A carbon brush, 32 x 25 mm and 50 mm long, takes up to 100 A at 36 V from the flat back of a turning cart wheel. This part guides it, keeps it insulated from the cart, and lets it advance as it wears. From the brush's axis and the wheel's face: a steel bracket stands 55 mm to one side along the brush's 32 mm width, with two M8 screws 56 mm apart in height, 41 mm from the wheel, reaching 18 mm in. A terminal plate, 40 x 80 mm, closes the back 76 mm from the wheel and backs an 18 mm spring; its two M5 screws are 56 mm apart and reach 10 mm in. The spring pushes with about 20 N. Metallic dust settles on everything. 240 are made a year.

The part must insulate, hold threads and stand the warmth of the brush, so I make it from phenolic laminate. It is sawn from bar and milled, which needs no mould at this volume.

The block is 80 x 80 x 70 mm. From the terminal plate it ends 6 mm short of the wheel, so the brush is guided almost to its working face. A straight way of 32.3 x 25.3 mm runs right through, with 0.3 mm of play. A cutter can't leave square corners, so a 12 mm hole at each corner clears the brush's edges; the holes also give dust somewhere to go.

The way is not central. It leaves about 39 mm of material toward the bracket and 9 mm on the other side, or 5 mm at the corner holes, because the M8 screws need a long hold: they reach 18 mm in, over two diameters, since laminate is weaker than steel. Their threads run on to 26 mm, and the M5 threads in the back to 18 mm, so no screw bottoms.

CAD program (build123d, mm):

```python
"""Brush holder.

The origin lies on the brush's axis, at the terminal plate. z runs toward the wheel, whose face is at z = 76, and x toward the bracket.
"""

from build123d import *

BRUSH = (32, 25, 50)
BRUSH_PLAY = 0.3
RELIEF_D, RELIEF_INSET = 12, 2.5  # drilled in the corners of the brush's way
HOLDER = (80, 80, 70)
HOLDER_OFFSET = 15
HOLDER_PITCH = 56
HOLDER_THREAD_L = 18
HANGER_THREAD_L = 26
BASE = (Align.CENTER, Align.CENTER, Align.MIN)
HANGING = (Align.CENTER, Align.CENTER, Align.MAX)


def grid(pitch, at=(0, 0)):
    return [(at[0] + i * pitch[0] / 2, at[1] + j * pitch[1] / 2) for i, j in ((-1, -1), (1, -1), (1, 1), (-1, 1))]


BRUSH_WAY = (BRUSH[0] + BRUSH_PLAY, BRUSH[1] + BRUSH_PLAY)
RELIEFS = grid([side - 2 * RELIEF_INSET for side in BRUSH_WAY])

with BuildPart() as holder:
    with Locations((HOLDER_OFFSET, 0)):
        Box(*HOLDER, align=BASE)
    Box(*BRUSH_WAY, HOLDER[2], align=BASE, mode=Mode.SUBTRACT)
    with Locations(*RELIEFS):
        Hole(RELIEF_D / 2)
    with GridLocations(0, HOLDER_PITCH, 1, 2):
        Cylinder(5 / 2, HOLDER_THREAD_L, align=BASE, mode=Mode.SUBTRACT)
        with Locations(Location((HOLDER_OFFSET + HOLDER[0] / 2, 0, HOLDER[2] / 2), (0, 90, 0))):
            Cylinder(8 / 2, HANGER_THREAD_L, align=HANGING, mode=Mode.SUBTRACT)

result = holder.part
```
